Design the control panel that closes a hand-held box for a therapy machine; 10 a year, used indoors. Positions are from the panel's centre, x along its length.

- Box: 150 x 62 mm outside with 5 mm corners; M3 threads at x ±70, y ±26.
- Stop button, 22 mm type, at x 46, y 0; start button with M12 bush at x 16, y 0.
- Four dials with M10 bushes 7 mm long and a nut 2 mm thick, at x -14 and -46, y ±15. Their knobs are 19 mm wide, reach 21 mm above the panel's underside and turn 300 degrees.
- The end-angle dials cover 120 degrees of elbow and should read in steps of 10.
- A removable guard covers the dials. Its roof lies 23 mm above the panel's underside and is held by an M4 thumb screw, 8 mm long, at x -30, y 0.

At ten a year a printed panel carries holes, scales and guard support in one piece, with no tool and no engraving. It is sintered in PA12, 3 mm thick, so the dials' 7 mm bushes still have 4 mm left for the nut. The upper edge is rounded by 1 mm for the hand.

The holes follow the controls: 22.4 mm for the stop button, 12.3 mm for start, 10.3 mm for the dials, 3.4 mm for the lid screws. Round each dial 13 ticks, sunk 0.5 mm, span the 300 degrees. That makes twelve steps, so on the end-angle dials each is 10 degrees of elbow. They lie on a radius of 12 mm, where the knob leaves them in sight.

Ticks alone wouldn't tell the four like dials apart or show where 0 degrees lies, so a therapist could raise the force instead of the speed, or bend an elbow too far. Each dial's name is therefore sunk 0.5 mm at the open side of its scale in bold capitals 3 mm high: EXT, FLX, SPEED and FORCE. The names read with the stop button at the top. They lie just outside the ticks, as FORCE is about 15 mm wide and the end ticks are only 12 mm apart. Both end-angle dials also have a 0 of that height beside the end tick that stands for 0 degrees. These dials are wired to widen the exercise when turned clockwise, so the 0 is at the clockwise end on EXT and at the counter-clockwise end on FLX.

A 9 mm post rises between the four knobs to the guard's roof, 2 mm above the knobs, and clears each by about 8 mm. A 5 mm hole, 9 mm deep, in its top takes a threaded insert for the thumb screw.

The part in CadQuery (millimetres):

```python
"""Stop box lid."""

import cadquery as cq

STOP_BOX = (150, 62, 44)
STOP_WALL = 3
STOP_BUTTON_AT = (46, 0)
START_BUTTON_AT = (16, 0)
SETTINGS = {"extension end": (-14, 15), "flexion end": (-14, -15), "speed": (-46, 15), "force": (-46, -15)}
DIAL_SWEEP, DIAL_TICKS, DIAL_R, TICK = 300, 13, 12, (3, 0.8, 0.5)  # on the two end dials a tick is 10 degrees at the elbow
# Read with the stop button at the top; each 0 is beside the end tick that stands for 0 degrees
LETTERS = {"EXT": [(-28.5, 15)], "FLX": [(-28.5, -15)], "SPEED": [(-60.5, 15)], "FORCE": [(-60.5, -15)], "0": [(-28.5, 7), (-28.5, -7)]}
LETTER_SIZE = 4.2  # font size that gives capitals 3 mm high
GUARD_POST_AT = (-30, 0)
GUARD_POST_R = 4.5
GUARD_POST_Z = 23

LID_SCREWS = [(i * (STOP_BOX[0] / 2 - 5), j * (STOP_BOX[1] / 2 - 5)) for i in (-1, 1) for j in (-1, 1)]

length, width, _ = STOP_BOX
lid = (
    cq.Workplane("XY")
    .box(length, width, STOP_WALL, centered=(True, True, False))
    .edges("|Z")
    .fillet(5)
    .faces(">Z")
    .edges()
    .fillet(1)
    .faces(">Z")
    .workplane(origin=(0, 0, STOP_WALL))
    .pushPoints(LID_SCREWS)
    .hole(2 * 1.7)
    .pushPoints([STOP_BUTTON_AT])
    .hole(2 * 11.2)  # IEC 60947-5-1 hole, 22 mm
    .pushPoints([START_BUTTON_AT])
    .hole(2 * 6.15)
    .pushPoints(list(SETTINGS.values()))
    .hole(2 * 5.15)
)

engraving_z = STOP_WALL - TICK[2]
for x, y in SETTINGS.values():
    ticks = (
        cq.Workplane("XY", origin=(x, y, engraving_z))
        .polarArray(DIAL_R, -DIAL_SWEEP / 2, DIAL_SWEEP, DIAL_TICKS)
        .rect(*TICK[:2])
        .extrude(TICK[2])
    )
    lid = lid.cut(ticks)
for letters, places in LETTERS.items():
    for x, y in places:
        plane = cq.Plane(origin=(x, y, engraving_z), xDir=(0, -1, 0), normal=(0, 0, 1))
        lid = lid.cut(cq.Workplane(plane).text(letters, LETTER_SIZE, TICK[2], combine=False, font="Arial", kind="bold"))

guard_post = cq.Workplane("XY").pushPoints([GUARD_POST_AT]).circle(GUARD_POST_R).extrude(GUARD_POST_Z)
post_hole = cq.Workplane("XY", origin=(0, 0, GUARD_POST_Z)).pushPoints([GUARD_POST_AT]).circle(2.5).extrude(-9)

result = lid.union(guard_post).cut(post_hole)
```
